Behind the rod seal of a small air cylinder something must keep the seal and its rod cover in place against a circlip. The cylinder's mouth is 13 mm wide, the rod is 5.94 mm thick and comes in from the seal's side, the U-cup measures 6 x 9 mm, and the 1 mm circlip has an inner diameter of about 11 mm. When the load runs into its front stop, up to about 300 N pass from the cover to the circlip, in clean air at -10 to 60 °C; make 6,000 a year.

This is a plain washer with close diameters, so it is turned from C360 brass bar, parted off, tumbled and nickel plated.

The outside is 12.9 mm, which slides into the 13 mm mouth and covers the circlip's ring. There 300 N spread over π/4 x (12.9² - 11.2²) = 32 mm², about 9 MPa.

The 6.3 mm bore leaves 0.18 mm around the rod. The rod never rubs on it, yet the seal's back is supported almost to the rod. The bore is chamfered by 0.2 mm on the seal's side, where the rod's end enters at assembly. The outer edge on that side has a 0.3 mm chamfer. The thickness is 1.6 mm.

The model, in build123d:

```python
"""Seal support."""

from build123d import *

EDGE = 0.3  # lead-in chamfers
MOUTH_EDGE = 0.2
SUPPORT_L, SUPPORT_BORE = 1.6, 6.3
FLANGE_D = 12.9
ON_Z = (Align.CENTER, Align.CENTER, Align.MIN)

with BuildPart() as support:
    Cylinder(FLANGE_D / 2, SUPPORT_L, align=ON_Z)
    chamfer(support.faces().sort_by(Axis.Z)[0].edges(), EDGE)
    with Locations(Rotation(180, 0, 0)):
        CounterSinkHole(SUPPORT_BORE / 2, SUPPORT_BORE / 2 + MOUTH_EDGE, counter_sink_angle=90)

result = support.part
```
